- This part joins a pool cleaner to its suction hose and lets the hose turn freely.
- Heights are from the seat in the cleaner's neck, along the hose axis.
- Hose cuff: push-on, bore tapering from 39.2 to 36.6 mm, about 38 mm deep. It starts above a collar whose top is at 6.5 mm.
- Neck: recess 44.6 mm across; the throat below is 35.2 mm.
- Two loose plastic washers, 44 mm outside and 39.8 mm inside, leave free height from 1.0 to 3.5 mm between them. The collar over them has a 39.8 mm hole.
- Load: 40 N pull along the axis when the cleaner is lifted out by its hose.
- Leaves pass through, so the bore should stay as wide as the hose allows.
- Sun, chlorinated water, fine sand.
- 20,000 a year.

The cuff fixes the outside, so the free choices are the wall, the flange and how the part is moulded.

The wall is 2 mm. That leaves a bore of 35.2 mm at the foot, flush with the throat so that leaves meet no step, and 32.6 mm at the tip.

A flange of 44 mm, 2.2 mm thick, runs between the washers with 0.3 mm of play. The 40 N pull shears it over π × 39.4 × 2.2 = 272 mm², only 0.15 MPa, so the flange can stay thin.

Acetal slides well on the washers when wet and takes up little water; a UV-stabilised grade suits the sun. The part is injection moulded and drawn along its axis, so no parting seam runs up the taper where the cuff has to seal. The gate sits on a flat cut 0.6 mm into the flange's edge, where its stub cannot rub on the neck.

The part in FreeCAD (millimetres):

```python
"""Hose cone. Its axis is z, and the seat in the cleaner's neck lies at z = 54."""

import FreeCAD as App
import Part
from FreeCAD import Vector

CONE_TIP_D, CONE_FOOT_D, CONE_TOP, CONE_WALL = 36.6, 39.2, 99, 2  # takes the push-on cuff of 38 mm pool hose
FLANGE_D, FLANGE_H, GATE_FLAT, WASHER_H, SEAT = 44, 2.2, 0.6, 1, 54  # the flat keeps the gate's stub off the neck


def round_tip(shape, edge_radius, fillet_radius):
    """Round the tip's circular edge that has the given radius."""
    edges = [e for e in shape.Edges
             if abs(e.CenterOfMass.z - CONE_TOP) < 1e-3
             and isinstance(e.Curve, Part.Circle)
             and abs(e.Curve.Radius - edge_radius) < 1e-3]
    return shape.makeFillet(fillet_radius, edges)


foot, tip, base = CONE_FOOT_D / 2, CONE_TIP_D / 2, SEAT + WASHER_H + 0.1
corners = [
    (foot - CONE_WALL, base),
    (FLANGE_D / 2, base),
    (FLANGE_D / 2, base + FLANGE_H),
    (foot + 0.1, base + FLANGE_H),
    (tip, CONE_TOP),
    (tip - CONE_WALL, CONE_TOP),
]
profile = Part.Face(Part.makePolygon([Vector(x, 0, z) for x, z in corners + corners[:1]]))
cone = profile.revolve(Vector(0, 0, 0), Vector(0, 0, 1), 360)
cone = round_tip(cone, tip, 0.8)
cone = round_tip(cone, tip - CONE_WALL, 0.4)

gate = Part.makeBox(GATE_FLAT + 1, FLANGE_D, FLANGE_H + 2,
                    Vector(FLANGE_D / 2 - GATE_FLAT, -FLANGE_D / 2, base - 1))
cone = cone.cut(gate)

result = cone
Part.show(result)
```
